When a 15.65 kg robotic mower touches an obstacle at 0.3 m/s, this part must move back 7 mm, be sensed, and return. Datum: drive axle, x forward, y left, z up from the ground. It slides on four 7 mm posts at x 358, y ±166 and x 424, y ±131, held between their shoulders at z 108.9 and washers at z 105.5. Two caged springs, 8 × 20 mm, have fixed ends at x 440, y ±44, z 100.5, and push with 13 to 27 N in all. The chassis floor's front edge, x 431 at z 106, can end the stroke. It carries two magnets, 10 × 5 mm, with rear faces at x 440, y ±24, z 111.5, and two rubber buffers, 12 × 10 mm, from x 434 at y ±74, z 111. It wraps the nose within x 490 and y ±225; what shows lies between z 65 and 109. A side strip hangs on it at x 337, y 186. A 2.5 mm sole closes it from below, between z 70.5 and 73, on six 2.9 mm tapping screws at x 374, y ±198.5, x 448, y ±141 and x 466, y ±78. Sun, rain, knocks; 50,000 yearly.

The impact carries ½ × 15.65 × 0.3² = 0.70 J. The springs absorb only 20 N × 7 mm = 0.14 J, so the motors' braking and the rubber buffers must take the rest; this needs testing.

A one-piece ASA moulding gives a tough, weatherproof band. Its wall is about 4 mm thick at the crease, where it is struck, and thins towards the foot. A 3 mm flange slides on the posts with 0.4 mm of play. Its slots measure 14.6 × 8.6 mm: long enough for the stroke, and wide enough for the band to slew when one corner is hit.

Two tongues of the flange start at x 438 and meet the floor's edge after exactly 7 mm. Thin fingers under them press the springs. Each buffer sits on a gusseted wall and touches the chassis after 3 mm, so the first part of the stroke stays soft enough to sense. The magnets drop into open cradles from above and are glued.

CAD program (build123d, mm):

```python
"""Bumper. Slides back on four posts, against two springs and then two rubber buffers; the slots are wide enough for it to slew when a corner is struck."""

import math
from itertools import accumulate
from build123d import *

def pairs(*points):
    """Each point on the left side and on the right."""
    return [(x, side * y, *rest) for x, y, *rest in points for side in (1, -1)]


def whole(half):
    """A closed plan from its left half, which is listed from the tail to the nose."""
    return [*half, *[(x, -y) for x, y in reversed(half) if y]]


def oblong(x0, x1, y0, y1):
    return [(x0, y0), (x0, y1), (x1, y1), (x1, y0)]


BUMP_TRAVEL = 7
WALL, THIN, DRAFT = 3, 2.5, 1
SHUT_LEAN = 3.2  # of the edges and slots along which a mould's halves shut
COVE = WALL / 2
BOSS = 8
PILOT = 3.2
SMALL_BOSS = 6
SMALL_PILOT = 2.4
BOND = 0.1
UP = Vector(0, 0, 1)
SKIRT_Z = 68
BUMPER = [(0, 0), (5, 110), (50, 195), (120, 219), (190, 222), (265, 223), (326, 220), (374, 213), (410, 198), (438, 176), (460, 150), (475, 114), (483, 60), (485.5, 0)]
BUMPER_TOP, BUMPER_CREASE, BUMPER_FLANGE = 108.5, 87, 21
BUMPER_RIGHT = 338.5
BUMPER_LEFT = 329
BUMPER_SPAN = [(BUMPER_RIGHT + 56, -260), (BUMPER_RIGHT, -204), (BUMPER_RIGHT, 0), (BUMPER_LEFT, 0), (BUMPER_LEFT, 260), (520, 260), (520, -260)]
BUMPER_POSTS = pairs((358, 166), (424, 131))
STRIP_LINK = (337, 186)
SOLE_Z = SKIRT_Z + 2.5
SOLE_SCREWS = pairs((374, 198.5), (448, 141), (466, 78))
BUMPER_SPRINGS, BUMPER_MAGNETS, BUFFERS = pairs((440, 44, 100.5)), pairs((440, 24, 111.5)), pairs((434, 74, 111))  # the middles of their rear ends
BUMPER_MAGNET, BUFFER = (10, 5), (12, 10)  # diameter and length; the rubber buffers take up the last 4 of the stroke
FLOOR_EDGE, FINGER = 431, 3  # the bumper's tongues end their stroke on the edge of the tub's floor; its fingers, so thick, bear on the springs
BUMPER_SPRING_L = 20
GUIDE_D = 7


def leaning(height):
    """How far an edge along which a mould shuts moves sideways over that height."""
    return height * math.tan(math.radians(SHUT_LEAN))


def moved_in(points, inset):
    """The corners of a clockwise polygon whose sides have moved inward."""
    corners = [Vector(p) for p in points]
    normals = [(b - a).cross(UP).normalized() for a, b in zip(corners, corners[1:] + corners[:1])]
    moved = [p + (m + n) * (inset / (1 + m.dot(n))) for p, m, n in zip(corners, normals[-1:] + normals, normals)]
    return [(p.X, p.Y) for p in moved]


def outline(points, radius=0, inset=0):
    """A clockwise polygon as a face; radius is one for all corners or one for each, negative in a hollow corner."""
    corners = moved_in(points, inset)
    radii = radius if isinstance(radius, (list, tuple)) else [radius] * len(points)
    with BuildSketch() as sketch:
        Polygon(*corners[::-1], align=None)
        for corner, r in zip(corners, radii):
            if r:
                fillet(sketch.vertices().sort_by_distance((*corner, 0))[0], max(r - inset if r > 0 else inset - r, 0.8))
    return sketch.face()


def block(points, radius, z0, z1, inset=0, draft=DRAFT):
    """A rounded polygon at z0 that narrows by its draft on the way to z1."""
    face = Pos(0, 0, z0) * outline(points, radius, inset)
    face = face if (face.normal_at().Z > 0) == (z1 > z0) else -face
    way = UP * (z1 - z0)
    return Solid.extrude_taper(face, way, draft) if draft else Solid.extrude(face, way)


def peg(at, root, tip, d, draft=0.5):
    """An upright boss or core pin: d across at its tip, wider at its root."""
    length, seat = abs(tip - root), Plane((*at[:2], root), z_dir=(0, 0, tip - root))
    flare = length * math.tan(math.radians(draft))
    return Solid.make_cone(d / 2 + flare, d / 2, length, seat) if draft else Solid.make_cylinder(d / 2, length, seat)


def pilot(at, mouth, end, d=PILOT):
    """The cored hole of a thread-forming screw: d across at its mouth."""
    return peg(at, mouth, end, d - 2 * abs(end - mouth) * math.tan(math.radians(0.5)))


def rib(a, b, root, tip, thick=1.6, draft=0.5):
    """An upright rib from a to b: thick at its tip, thicker at its root."""
    way = Vector(b[:2]) - Vector(a[:2])
    half = thick / 2 + abs(tip - root) * math.tan(math.radians(draft))
    place = Pos(*a[:2]) * Rot(0, 0, math.degrees(math.atan2(way.Y, way.X)))
    return place * block(oblong(0, way.length, -half, half), 0, root, tip, draft=draft)


def across(points, y0, y1, radius=0, inset=0):
    """A clockwise side profile (x, z), drawn out from y0 to y1."""
    return Solid.extrude(Plane.XZ.offset(-y0) * outline(points, radius, inset), (0, y1 - y0, 0))


def facing(points, x0, x1, radius=0, inset=0, draft=0):
    """A clockwise front outline (y, z) at x0, drawn out to x1."""
    return Plane.YZ * block(points, radius, x0, x1, inset, draft)


def ring(half, level, inset, like):
    """A smooth closed plan on a level, in four quarters; like spaces its points, so that the rings of one loft match."""
    points, guide = [Vector(p) for p in whole(half)], [Vector(p) for p in whole(like)]
    run = [0, *accumulate((b - a).length / 1000 for a, b in zip(guide, guide[1:] + guide[:1]))]
    ways = [(p - a).normalized() + (b - p).normalized() for a, p, b in zip(points[-1:] + points, points, points[1:] + points[:1])]
    points = [p + way.cross(UP).normalized() * inset for p, way in zip(points, ways)]
    points = [Vector(p.X, p.Y, level[0] - level[1] * p.X) for p in points]
    loop = Edge.make_spline(points, periodic=True, parameters=run).geom_adaptor()
    nose, flank = len(half) - 1, len(half) // 2
    stations = [0, flank, nose, 2 * nose - flank, 2 * nose]
    tangents = [Vector(loop.DN(run[k], 1)) for k in stations]
    tangents = {k: (own + Vector(-twin.X, twin.Y, -twin.Z)) / 2 for k, own, twin in zip(stations, tangents, tangents[::-1])}  # the same left and right
    return Wire([Edge.make_spline((points + points[:1])[a:b + 1], [tangents[a], tangents[b]], parameters=run[a:b + 1], scale=False) for a, b in zip(stations, stations[1:])])


def banded(*bands):
    """A solid from bands of skin, each lofted through two or three rings; a band starts on the last ring of the one before."""
    skin = [face for rings in bands for face in Shell.make_loft(rings).faces()]
    return Solid(Shell([Face(bands[0][0]), *skin, Face(bands[-1][-1])])).fix()


def sharp_edges(solid, hollow=True):
    """The edges at which a solid's faces meet in a hollow corner, or else in one that stands out."""
    meeting = {}
    for face in solid.faces():
        for edge in face.edges():
            meeting.setdefault(edge, []).append(face)
    normals = {edge: [face.normal_at(edge @ 0.5) for face in faces] for edge, faces in meeting.items() if len(faces) == 2}
    return ShapeList(edge for edge, (a, b) in normals.items() if a.get_angle(b) > 20 and solid.is_inside(edge @ 0.5 + (a - b) * 0.1) == hollow)


def on_level(edges, *heights):
    """Those of the edges that lie flat at one of the heights."""
    return ShapeList(edge for edge in edges for z in heights if all(abs((edge @ k).Z - z) < 0.01 for k in (0, 0.5, 1)))


def eased(solid, radius, mouth):
    """A solid with all its edges rounded, but for those of its open side at that height."""
    return solid.fillet(radius, [edge for edge in sharp_edges(solid, hollow=False) if not on_level([edge], mouth)])


def add_bosses(places, root, tip, depth, small=False, within=None):
    """Adds screw bosses to the open part; the pilot runs depth into the tip."""
    outside, bore = (SMALL_BOSS, SMALL_PILOT) if small else (BOSS, PILOT)
    bosses = [peg(p, root, tip, outside) for p in places]
    add([b & within for b in bosses] if within else bosses)
    add([pilot(p, tip, tip + math.copysign(depth, root - tip), bore) for p in places], mode=Mode.SUBTRACT)


def bumper_loft(*rows):
    """A body over the bumper's plan, through rows of (distance in from the plan, z)."""
    rings = [ring(BUMPER, (z, 0), inset, BUMPER) for inset, z in rows]
    return banded(*zip(rings, rings[1:]))


def within_band(grow=0, top=115):
    """All that lies inside the band's flange and end walls."""
    return bumper_loft(*[(BUMPER_FLANGE - grow - leaning(BUMPER_TOP - z), z) for z in (58, top)])


def bumper_band(span):
    """The orange band, cut off by the plan span and closed by a wall at each end."""
    outside = bumper_loft((2, SKIRT_Z), (0, BUMPER_CREASE), (0.5, 103), (8.5, BUMPER_TOP)) & block(span, 0, 60, 120, draft=0.5)
    room = eased(bumper_loft((3.6, 60), (4.3, 101), (10.5, BUMPER_TOP - WALL)), COVE, 60) & block(span, 0, 55, 120, THIN, 0.5)
    return outside - room - within_band()


def eye(post):
    """The middle of the slot in which the band slides on a post."""
    return Vector(post[0] + (BUMP_TRAVEL + 0.6) / 2, post[1])


def eye_plates(posts, ways):
    """Slotted plates round the posts, each with an arm that reaches along its way to the band."""
    slot = (GUIDE_D + BUMP_TRAVEL + 0.6, GUIDE_D + 1.6)
    with BuildSketch() as plates:
        for post, way in zip(posts, ways):
            with Locations(eye(post) + way):
                SlotCenterPoint((0, 0), way, 16)
        with Locations([eye(post) for post in posts]):
            SlotOverall(slot[0] + 6, slot[1] + 7)
            SlotOverall(*slot, mode=Mode.SUBTRACT)
    return plates.sketch


flange, tongue = BUMPER_TOP - WALL, FLOOR_EDGE + BUMP_TRAVEL
ways = [Vector(0, y).normalized() * 19 if x < 400 else Vector(11, math.copysign(5.5, y)) for x, y in BUMPER_POSTS]
inside = bumper_loft((2.5, 90), (2.5, 101), (10, flange + 1.5))
with BuildPart() as part:
    add(bumper_band(BUMPER_SPAN))
    with BuildSketch(Plane.XY.offset(flange)):
        add(eye_plates(BUMPER_POSTS, ways))
        with Locations([(tongue, (a[1] + b[1]) / 2) for a, b in zip(BUMPER_MAGNETS, BUMPER_SPRINGS)]):
            Rectangle(40, 38, align=(Align.MIN, Align.CENTER))
        with Locations([(x + BUFFER[1] + 1, y) for x, y, _ in BUFFERS]):
            Rectangle(30, 18, align=(Align.MIN, Align.CENTER))
        with Locations(Vector(STRIP_LINK) + (0, 9)):
            SlotCenterToCenter(18, 12, rotation=90)
    add(extrude(amount=WALL, mode=Mode.PRIVATE) & bumper_loft((10, 100), (12, 115)))
    ribs = [(eye(post) + side * 3.5 * way.cross(UP).normalized() + way.normalized() * 10.5, way.normalized()) for post, way in zip(BUMPER_POSTS, ways) for side in (1, -1)]
    ribs += [(Vector(x + back, y + side * 4), Vector(1, 0)) for places, back in ((BUMPER_MAGNETS, 0), (BUFFERS, BUFFER[1] + 1)) for x, y, _ in places for side in (1, -1)]
    add([rib(tuple(p), tuple(p + way * 50), flange + 1, flange - 8) & inside for p, way in ribs])
    add_bosses(SOLE_SCREWS, flange + 1, SOLE_Z + THIN, 12, small=True)
    add(peg(STRIP_LINK, flange + 1, flange + 10, SMALL_BOSS))
    add(pilot(STRIP_LINK, flange, flange + 8, SMALL_PILOT), mode=Mode.SUBTRACT)
    for x, y, z in BUFFERS:  # a wall that carries the buffer, with a gusset behind it
        back = x + BUFFER[1] + WALL
        add([block(oblong(back - WALL, back, y - 7, y + 7), 0, flange + 1, end, -0.03, 0.5) for end in (z + 6.5, z - 7.5)])
        add(rib((back - 1, y), (back + 11, y), flange + 1, z + 6, 2) - across([(back - 2, z + 7.1), (back + 12, z + 7.1), (back + 12, z - 4.1)], y - 3, y + 3))
    for x, y, z in BUMPER_MAGNETS:  # a cradle that takes the magnet from above
        half = (BUMPER_MAGNET[0] + BOND) / 2
        add(block(oblong(x - 1.5, x + BUMPER_MAGNET[1] + 1.7, y - half - 1.7, y + half + 1.7), 0, flange + 1, z, draft=0.5))
        add(facing(oblong(y - half, y + half, z - half, z + 2 * half), x - BOND / 2, x + BUMPER_MAGNET[1] + BOND / 2, [half - 0.02, 0, 0, half - 0.02]), mode=Mode.SUBTRACT)
    for x, y, z in BUMPER_SPRINGS:  # a finger that bears on the spring's end; its bevel leads it in
        seat = x + BUMPER_SPRING_L
        add((rib((seat - 0.05, y), (seat + 30, y), flange + 1, z - 7, FINGER) & inside) - across([(seat - 1, z - 8.5), (seat - 1, z - 2.5), (seat + 3, z - 8.5)], y - 3, y + 3))

result = part.part
```
